Couples a small optical encoder to the rear end of a motor shaft and carries its code disc. One per motor, 10,000 a year.

Datum: the foot of the encoder's body, on the axis; positive away from the motor.

- Motor shaft: end face at -6.3 mm, with a 1:10 taper, 9.25 mm if carried out to that face and 12 mm deep; a 60° centre, 10.5 mm wide at the face, cuts away its first 1.2 mm. An M4 thread lies behind the taper.
- Two bearings 12 × 21 × 5, at 1 to 6 and 7 to 12 mm, preloaded with 20 N.
- A disc carrier with a 12 mm bore sits behind the second bearing and ends at 14.5 mm. That end sets an optical gap.
- The body's bore at its foot is 19 mm.
- 4,500 rpm, reversing, 105 °C.
- For service it must come out of the shaft without a pull on the encoder's body.

Any error between taper and bearings shows up as angle error. Bearing seat and taper are therefore ground in one setting, after turning from 303 stainless.

The taper enters the shaft to -16.3 mm, 2 mm short of the bottom, so it seats on its flanks. A central M4 screw through a 4.5 mm hole pulls it home. The screw's head sits in a 7.3 mm counterbore; 0.15 mm a side is tight but keeps the wall under the bearings at 2 mm or more.

A 14 mm collar is the stop for the first bearing. The seat runs straight on from there to 14.5 mm, and collar to end is held to ±0.03 mm for the optical gap. The seat is 12 mm, +0/-0.006, a push fit that leaves the thin bearing rings their clearance.

A 1:10 taper sticks. An M8 × 0.75 thread in the mouth, 5 mm deep, takes a jacking screw; the 7.3 mm bore suits that pitch, but is too wide for coarse M8. The thread ends 1.5 mm short of the seated centre screw's head, so that screw is first slackened by three turns, which lifts it 2.1 mm. The jacking screw then presses on it and draws the spindle out.

The model, in build123d:

```python
"""Encoder spindle. A screw in the jacking thread bears on the slackened centre screw and draws it out of its taper."""

from build123d import *

HOUSING_REAR = -244
LEAD_IN = 0.5
ENCODER_BEARING = (12, 21, 5)
CLEARANCE = {3: 3.4, 4: 4.5, 5: 5.5}
ARM_SEAT = 35
SHAFT_REAR = -273
TAPER_D = 9.25
TAPER = 0.1
TAPER_DEPTH = 12
ARM_T = 0.3
ENCODER_AT = HOUSING_REAR - ARM_SEAT - ARM_T
ENCODER_LIP_T = 1
SPINDLE_COLLAR_D, SPINDLE_COLLAR_T, SPINDLE_END, SPINDLE_SCREW_SEAT, SPINDLE_BORE = 14, 2, 14.5, 4, 7.3
JACK_D = 8
JACK_THREAD = 5
BELOW = (Align.CENTER, Align.CENTER, Align.MAX)


def outline(points, plane=Plane.XY):
    """A face through (u, v) corners; a third number rounds that corner."""
    anticlockwise = sum(a[0] * b[1] - a[1] * b[0] for a, b in zip(points, points[1:] + points[:1])) > 0
    with BuildSketch() as face:
        with BuildLine():
            Polyline(*[p[:2] for p in (points if anticlockwise else points[::-1])], close=True)
        make_face()
        for u, v, radius in (p for p in points if len(p) == 3):
            fillet(face.vertices().sort_by_distance((u, v, 0))[0], radius)
    return plane * face.sketch.face()


def section(points):
    """Half a section through (radius, z) corners, to be revolved about Z."""
    return outline(points, Plane.XZ)


SPINDLE_GAUGE = ENCODER_AT - SHAFT_REAR
SPINDLE_TIP = SPINDLE_GAUGE - TAPER_DEPTH + 2


def spindle_taper(z):
    return (TAPER_D + TAPER * (z - SPINDLE_GAUGE)) / 2


seat, collar, under = ENCODER_BEARING[0] / 2, SPINDLE_COLLAR_D / 2, ENCODER_LIP_T - SPINDLE_COLLAR_T
with BuildPart() as spindle:
    revolve(section([(0, SPINDLE_TIP), (spindle_taper(SPINDLE_TIP) - 0.3, SPINDLE_TIP), (spindle_taper(SPINDLE_TIP + LEAD_IN), SPINDLE_TIP + LEAD_IN), (spindle_taper(under), under, 0.4), (collar, under),
                     (collar, ENCODER_LIP_T), (seat, ENCODER_LIP_T), (seat, SPINDLE_END - 0.3), (seat - 0.3, SPINDLE_END), (0, SPINDLE_END)]), Axis.Z)
    with Locations((0, 0, SPINDLE_END)):
        CounterBoreHole(CLEARANCE[4] / 2, SPINDLE_BORE / 2, SPINDLE_END - SPINDLE_SCREW_SEAT)
        Cylinder(JACK_D / 2, JACK_THREAD, align=BELOW, mode=Mode.SUBTRACT)

result = spindle.part
```
